An air ejector makes vacuum by blowing a fast jet into a mixing tube. This part forms the jet and closes the pressure side. Datum: the shoulder in the housing on which it stops; lengths run downstream.

- Upstream of the shoulder: a reamed bore of 14 mm, 20 mm deep, filled with air at 4.5 bar, at times 6. None may leak past.
- Downstream: a housing bore of 22.5 mm, reached through one of 22 mm.
- The mixing tube's carrier has its face at 4 mm, with an M18 × 1 thread 8 mm deep and a 17 mm bore behind it. The tube's mouth, 5.5 mm wide, is at 23 mm.
- Drawn-in air enters from the side between 14 and 21 mm and must reach that mouth.
- Air use: at most 100 l/min at 4.5 bar.
- 500 a year.

The air limit fixes the throat. At 1.3 mm it passes about 86 l/min by calculation, a little less with losses. Behind it the way steps out to 1.8 mm, so the jet can expand before it leaves.

I turn the part from aluminium. Jet end and throat are cut in one chucking, so the jet points along the thread that locates it. A 6 mm feed bore runs up close to the throat, which leaves only about 3 mm to drill at 1.3 mm.

The nose is 13.8 mm across and 8 mm long, with an O-ring groove whose depth squeezes a 1.5 mm cord by 20% in the reamed bore. A 21.8 mm flange, 4 mm thick, stops on the shoulder and backs the carrier.

Beyond the thread the outside tapers from 9 to 3.4 mm, which leaves the side air a free path. The tip ends 2.5 mm before the mixing tube.

The part in CadQuery (millimetres):

```python
"""Drive nozzle."""

from math import radians, tan
import cadquery as cq

M18 = (18, 1)
NOSE_SEAT_D = 14
DRILL_POINT = tan(radians(31))  # depth of a 118 degree point for each millimetre of radius
CARTRIDGE_D = 21.8
SPIGOT = 7
CORD = 1.5
GROOVE = 2.15
GROOVE_DEPTH = 0.8 * CORD  # from the seat's wall: 20% squeeze
NOSE_LENGTH, NOSE_GROOVE, NOZZLE_FLANGE, NOZZLE_TIP = 8, -5.5, 4, 20.5
NOZZLE_FEED, NOZZLE_THROAT, NOZZLE_EXIT = 6, 1.3, 1.8


def turned(corners):
    """A solid of revolution about z. A corner is (radius, z)."""
    return cq.Workplane("XZ").polyline(corners).close().revolve(360, (0, 0, 0), (0, 1, 0))


def male(thread, start, length):
    """Corners of a threaded spigot that stands on a shoulder at start: relief, thread and chamfer, from the shoulder outward."""
    r, pitch = thread[0] / 2, thread[1]
    root, relief = r - round(0.75 * pitch, 1), 2 if pitch < 1.5 else 3.15
    return [(root, start), (root, start + relief), (r, start + relief), (r, start + length - r + root), (root, start + length)]


def grooved(r, seat, start):
    """Corners of an O-ring groove, ISO 3601-2, in a diameter that slides into seat."""
    root = seat / 2 - GROOVE_DEPTH
    return [(r, start), (root, start), (root, start + GROOVE), (r, start + GROOVE)]


NOSE_R, BARREL = NOSE_SEAT_D / 2 - 0.1, CARTRIDGE_D / 2
NOZZLE_CONE = NOZZLE_FLANGE + SPIGOT
NOZZLE_FEED_END, NOZZLE_THROAT_END = 11.5, 16
NOZZLE_NOSE = [(NOSE_R - 0.5, -NOSE_LENGTH), (NOSE_R, -NOSE_LENGTH + 1), *grooved(NOSE_R, NOSE_SEAT_D, NOSE_GROOVE), (NOSE_R, 0), (BARREL - 0.5, 0), (BARREL, 0.5)]
NOZZLE_FRONT = [(BARREL, NOZZLE_FLANGE), *male(M18, NOZZLE_FLANGE, SPIGOT), (4.5, NOZZLE_CONE), (1.7, NOZZLE_TIP)]

feed, throat, mouth = NOZZLE_FEED / 2, NOZZLE_THROAT / 2, NOZZLE_EXIT / 2
inside = [(mouth, NOZZLE_TIP), (mouth, NOZZLE_THROAT_END + (mouth - throat) * DRILL_POINT), (throat, NOZZLE_THROAT_END),
          (throat, NOZZLE_FEED_END + (feed - throat) * DRILL_POINT), (feed, NOZZLE_FEED_END), (feed, -NOSE_LENGTH)]

result = turned(NOZZLE_NOSE + NOZZLE_FRONT + inside)
```
